This cover closes one side of a robot's shoulder over the reducer. Datum: the shoulder axis where it meets the turret's milled side face; x forward, z up, in mm.

The reducer and its boss stand out of the face: 163 across to 9 mm, 142 to 31, 100 to 38, screw heads on a 132 circle to 36, and a 46 shaft to 40. The turret's outline, which the cover continues, reaches 100 above the axis and 97 ahead of it. A ledge lies at z −158, above a ring of 138 radius about the vertical axis at x −35, 75 behind the face.

M4 threads, 8 deep, at (x, z): (−142, −149), (−121, −149), (−31, −149), (72, −149), (68, −116), (84.5, −39), (86, 34), (31.5, 89), (−50.5, 80), (−101.5, −2), (−128, −80), (−139.5, −121).

A 1 mm gasket closes to 0.85. Oil mist, IP54, wiped by hand. 200 a year.

Nothing loads this cover but its screws and knocks, so the shape and the seal decide it. A curved shell of this size at 200 a year suits a sand casting in A356. The wall is about 4 mm.

The sides lean inward all the way from the rim to a smaller flat 56 mm out, so the pattern draws from the sand. Inside, the flat lies 52 mm from the turret's face, 12 mm clear of the shaft's end. The foot follows the turret's ring and stops 1 mm above the ledge at the rim, because that edge stays as cast; its draft widens the gap to 2.2 mm at the flat.

Only the rim is milled, to give the gasket a true face. Twelve bosses, about 14 mm across at the rim, carry the screws. Each head sits in an 8.5 mm counterbore with 6 mm of metal under it, so an M4x12 is long enough although the cover is deep. The casting is tumbled and painted for wiping.

The part in CadQuery (millimetres):

```python
"""Turret cover far. The origin is on the turret's vertical axis, in the arm's plane and level with the base's underside;
the brief's datum lies at (35, 75, 400), and y points out of the turret's face."""

import math
import cadquery as cq

DRAFT = 1.5
CAST_SEAM = 1
GASKET_GAP = 0.85
CLEAR = {3: 3.4, 4: 4.5, 5: 5.5, 6: 6.6, 8: 9, 10: 11}

RING_R = 138
LEDGE_Z = 242
CHEEK_OUT = 75
CHEEK_CROWN = [(-108, 300), (-99, 325), (-85, 360), (-72, 402), (-60, 440), (-35, 472), (-3, 493), (35, 500), (73, 493),
               (106, 471), (126, 437), (132, 398), (125, 360), (112, 326), (106, 300)]
SKIRT = [(-115, 234), (-115, 260), (-112, 281)], [(112, 278), (115, 257), (115, 234)]
TURRET_COVER_FLAT = [(-43, 234), (-43, 260), (-38, 281), (-30, 300), (-25, 322), (-23, 357), (-22, 398), (-17, 421), (-5, 440), (13, 453), (35, 457),
                     (57, 453), (75, 440), (88, 421), (92, 398), (88, 366), (77, 333), (63, 303), (50, 278), (44, 257), (43, 234)]
TURRET_COVER_STEPS = [(73.5, -0.015), (85, 0.07), (96, 0.17), (107, 0.3), (116, 0.43), (123, 0.58), (128, 0.75), (130, 0.87), (131, 1)]  # y, share of the way to the flat
TURRET_COVER_SCREWS = [(-107, 251), (-86, 251), (4, 251), (107, 251), (103, 284),
                       (119.5, 361), (121, 434), (66.5, 489), (-15.5, 480), (-66.5, 398), (-93, 320), (-104.5, 279)]
COVER_WALL, COVER_GRIP = 4, 6


def inset(points, by):
    """The points of an open anticlockwise outline, moved inward."""
    last, out = len(points) - 1, []
    for k, (x, z) in enumerate(points):
        (ax, az), (bx, bz) = points[max(k - 1, 0)], points[min(k + 1, last)]
        before, after = cq.Vector(x - ax, z - az), cq.Vector(bx - x, bz - z)
        way = sum((v.normalized() for v in (before, after) if v.Length), cq.Vector()).normalized()
        out.append((x - way.y * by, z + way.x * by))
    return out


def outline(points, y):
    """A side view through (x, z) points, closed by a line."""
    spots = [cq.Vector(x, y, z) for x, z in points]
    return cq.Wire.assembleEdges([
        cq.Edge.makeSpline(spots, parameters=list(range(len(spots)))),
        cq.Edge.makeLine(spots[-1], spots[0]),
    ])


def turret_cover_view(y, share, wall=0):
    """Above, the cover tapers to its flat; below, its skirt follows the turret's ring."""
    chord = lambda depth: math.sqrt(RING_R ** 2 - depth ** 2)
    skirt = (chord(CHEEK_OUT + 1) - chord(y)) / (chord(CHEEK_OUT + 1) - chord(TURRET_COVER_STEPS[-1][0]))
    points = []
    for (x, z), (u, v) in zip([*SKIRT[0], *CHEEK_CROWN, *SKIRT[1]], TURRET_COVER_FLAT):
        low = min(max((330 - z) / 60, 0), 1)
        k = share + (skirt - share) * low
        points.append((x + (u - x) * k, z + (v - z) * k))
    return inset(points[::-1], wall)


def turret_cover_body(wall=0):
    views = [outline(turret_cover_view(y, share, wall * (1.05 - 0.45 * share)), y - wall * (0.3 + 0.7 * share))
             for y, share in TURRET_COVER_STEPS]
    lean = math.tan(math.radians(DRAFT - 0.3))
    ledge = cq.Plane((0, CHEEK_OUT, LEDGE_Z + CAST_SEAM + wall), (1, 0, 0), (0, -lean, 1))
    above = cq.Workplane(ledge).rect(1000, 1000).extrude(500)
    return cq.Workplane(obj=cq.Solid.makeLoft(views)).intersect(above)


def turret_cover_room():
    length = RING_R - (CHEEK_OUT - 8)
    boss = cq.Solid.makeCone(17.5 / 2, 17.5 / 2 - length * math.tan(math.radians(DRAFT)), length)
    bosses = (
        cq.Workplane("XZ", origin=(0, RING_R, 0))
        .pushPoints(TURRET_COVER_SCREWS)
        .eachpoint(boss, useLocalCoordinates=True)
    )
    return turret_cover_body(COVER_WALL).cut(bosses)


def finished_cover(blank):
    """A cast cover with its rim milled flat and its screw holes sunk."""
    rim = CHEEK_OUT + GASKET_GAP
    outside = cq.Workplane("XZ", origin=(0, rim, 400)).rect(1000, 1000).extrude(-100)
    seats = cq.Workplane("XZ", origin=(0, rim + COVER_GRIP, 0))
    return (
        blank.intersect(outside)
        .copyWorkplane(seats)
        .pushPoints(TURRET_COVER_SCREWS)
        .circle(CLEAR[4] / 2)
        .cutBlind(COVER_GRIP + 1)
        .copyWorkplane(seats)
        .pushPoints(TURRET_COVER_SCREWS)
        .circle(8.5 / 2)
        .cutBlind(-52)
    )


result = finished_cover(turret_cover_body().cut(turret_cover_room()))
```
